Two equal walls flank the battery bay of an unmanned aircraft and take the parachute's pull into the frames at both ends. 120 a year.

Datum: the front frame's rear face, and the wing's chord plane for heights.
- The rear frame's front face is 236.9 mm aft. Both frames are 4 mm thick and have slots for the wall: 14 mm high about height −47 in front, 24 mm about −40 at the rear.
- Two carbon strips, 12 mm high and 2 thick, lie on the rear frame's front face at heights −7 and 16.
- A steel bridle anchor is held by two M4 bolts at 156 and 196 mm, height 20. Its eye is 19 mm above them and is pulled by 500 N, aft and up at 45 degrees. A 1.5 mm aluminium plate is bonded on the wall's other face under the same bolts, over 1400 mm². It also brings in a pull of 600 N aft from a keel behind the rear frame.
- A backup battery, 70 × 38 mm, is strapped on at 46 mm, height 2, with 20 mm webbing.
- A cover frame stands on the top edge at height 33.
- At the wall the front frame is cut away above height −10. A 32 mm wing tube passes there at height 11, 2 mm ahead of the datum.
- Two guides for the main battery, 4 mm thick, are bonded upright on the wall's inner face at 73 and 203 mm.
- Cables must cross the wall.

The pull runs in the wall's own plane, so a flat plate carries it well. I use 3 mm birch plywood, laser-cut, with tabs that set the wall in both frames without a jig.

The 500 N splits into 354 N up and 354 N aft. With the eye 19 mm above the bolts, the worst bolt carries about 390 N. That is 390 / (4 × 3) = 32 MPa of bearing if the plywood took it all, and the bonded aluminium plate shares it. The area round the bolts therefore stays whole. The keel's 600 N enters by the plate's bond: 600 / 1400 = 0.4 MPa, which a glued joint on birch carries.

The wall is 91 mm high, from −58 to 33. Four windows below and beside the load path let the cables through and save weight. They leave the wall whole behind the two battery guides. Above height −10 the front edge stands 5 mm back, clear of the wing tube. Two slots, 23 × 3 mm, just above and below the backup battery take its strap. Notches 2.1 mm deep in the rear edge clear the carbon strips, so the wall still meets the frame.

The outline is the same for both sides, so there is one drawing. The strap slots on the other wall simply stay empty.

CAD program (CadQuery, mm):

```python
"""Bay wall. x points aft, and the front frame's rear face is at x = 329.1; y points up from the wing's chord plane."""

import cadquery as cq

GLUE = 0.1
PLY, FRAME = 3, 4
CAP_W = 12
CAP_T = 2
CARRY_BACK = 325
MID_FRAME_Y = CARRY_BACK + GLUE
BAY_FRAME_Y = 566
FRAME_TOP = 33
REAR_CAPS = (-7, 16)  # heights of the two carbon strips on the rear frame
WALL_FOOT = -58
WALL_TABS = ((-47, 14), (-40, 24))
STRAP_W = 20
BACKUP, BACKUP_Y, BACKUP_Z = (70, 19, 38), 375, 2
ANCHOR_Y = 505
ANCHOR_Z = 20
ANCHOR_PITCH = 40
RIGHT, LEFT = 1, -1
SIDES = (RIGHT, LEFT)
CLEARANCE = {2.5: 2.9, 3: 3.4, 4: 4.5, 5: 5.5}
ANCHOR_BOLTS = [(k * ANCHOR_PITCH / 2, 0) for k in SIDES]


def window(x, y, width, height):
    radius = min(width, height, 16) / 2 - 0.5
    return cq.Workplane("XY").box(width, height, PLY).edges("|Z").fillet(radius).translate((x, y, 0))


front, back = MID_FRAME_Y + FRAME + GLUE, BAY_FRAME_Y - GLUE
wall = (
    cq.Workplane("XY")
    .polyline([(front, WALL_FOOT), (back, WALL_FOOT), (back, FRAME_TOP), (front + 24, FRAME_TOP),
               (front + 5, 16), (front + 5, -10), (front, -15)])
    .close()
    .extrude(PLY / 2, both=True)
)
for y, (z, height) in zip((front, back), WALL_TABS):
    wall = wall.union(cq.Workplane("XY").box(2 * FRAME, height, PLY).translate((y, z, 0)))

for z in REAR_CAPS:
    wall = wall.cut(cq.Workplane("XY").box(2 * (CAP_T + GLUE), CAP_W + 2 * GLUE, PLY).translate((back, z, 0)))

for x, y, width, height in (
    (BACKUP_Y - 4, -38, 52, 20),
    (432, -14, 44, 34),
    (ANCHOR_Y - 6, -21, 36, 36),
    (back - 18, -1, 20, 36),
    *((BACKUP_Y, BACKUP_Z + k * (BACKUP[2] / 2 + 1), STRAP_W + 3, 3) for k in SIDES),
):
    wall = wall.cut(window(x, y, width, height))

wall = (
    wall.faces(">Z")
    .workplane(origin=(ANCHOR_Y, ANCHOR_Z, 0))
    .pushPoints(ANCHOR_BOLTS)
    .hole(CLEARANCE[4])
)

result = wall
```
